Needed: 120 a year of a fixed cover over the works of a bench-top screw feeder. Operators must see the chute through it but not reach in from above.

- Datum: the height of the seats, and the feeder's front plane. Distances run back and down from there.
- Seats: a sheet-metal flange, 146 to 158 mm back, with holes for 2.9 mm tapping screws at ±35 mm, 151 back; and a post 6 mm wide, 15 to 32 back, 14 to 20 right of the centre line as seen from the front.
- The side walls' edges are 183.2 mm apart.
- A second lid is hinged 178 mm back. Two hinge leaves, 40 mm wide, are bonded on top of this cover at ±57, up to 16 mm ahead of the hinge line.
- The chute, 9 mm wide and on the centre line, leaves through the front, 59 mm down. Above it a 2 mm plate, on the centre line, reaches up to 40 mm down.
- The front wall's top edge is 90 mm down. Behind it, the driven arm of the blade that lifts the screws swings to within 55 mm of the front plane.

The cover must be clear and close both top and upper front. One sheet of smoked acrylic, 3 mm thick, does it: laser-cut, then bent hot over a form, with a 3 mm inside radius. There is no seam at the front edge, where hands rest.

It is 181 mm wide, about 1 mm clear of each side wall. The top ends 177.5 mm back, half a millimetre before the hinge line, and gives the hinge leaves a flat face to bond to.

The front leaf reaches 88 mm down, 2 above the front wall. A leaf that ended above the chute, 52 mm down, would leave a gap 38 mm high across the whole width, and a hand that slips through it reaches the blade's arm.

The chute and the plate above it pass through the leaf in a notch, which rises to 33 mm down, 7 above the plate. It is only 18 mm wide about the centre line, too narrow for a hand, and leaves 4.5 on each side of the chute. Its upper corners are rounded to 8 mm, because acrylic cracks from sharp ones.

Two 3.4 mm holes take the 2.9 mm screws with play, so they don't strain the sheet. The post carries the front.

The part in CadQuery (millimetres):

```python
"""Front lid. z = 0 is the bench under the feeder, and the seats lie at z = 320; y runs back from the feeder's front plane."""

import cadquery as cq

CLEAR = {2: 2.4, 2.5: 2.9, 3: 3.4, 4: 4.5, 5: 5.5, 6: 6.6, 10: 11}
FEEDER_HALF = 100
LID_Z = 320
LID = 3
HINGE_Y = 178
BULKHEAD_Y = 160

LID_SCREWS = [(x, BULKHEAD_Y - 9) for x in (-35, 35)]
LID_HALF = FEEDER_HALF - 9.5

top = LID_Z + LID
bend_end = top - 2 * LID
tip = bend_end - 85  # ends 2 above the front wall

lid = (
    cq.Workplane("YZ")
    .moveTo(HINGE_Y - 0.5, top)
    .lineTo(2 * LID, top)
    .tangentArcPoint((0, bend_end), relative=False)
    .lineTo(0, tip)
    .lineTo(LID, tip)
    .lineTo(LID, bend_end)
    .tangentArcPoint((2 * LID, LID_Z), relative=False)
    .lineTo(HINGE_Y - 0.5, LID_Z)
    .close()
    .extrude(LID_HALF, both=True)
)

# for the chute and the plate above it, too narrow for a hand
chute = (
    cq.Workplane("XY", origin=(-9, -1, 220))
    .box(18, LID + 2, 67, centered=False)
    .edges("|Y")
    .fillet(8)
)

screw_holes = (
    cq.Workplane("XY", origin=(0, 0, LID_Z))
    .pushPoints(LID_SCREWS)
    .circle(CLEAR[3] / 2)
    .extrude(LID)
)

result = lid.cut(chute).cut(screw_holes)
```
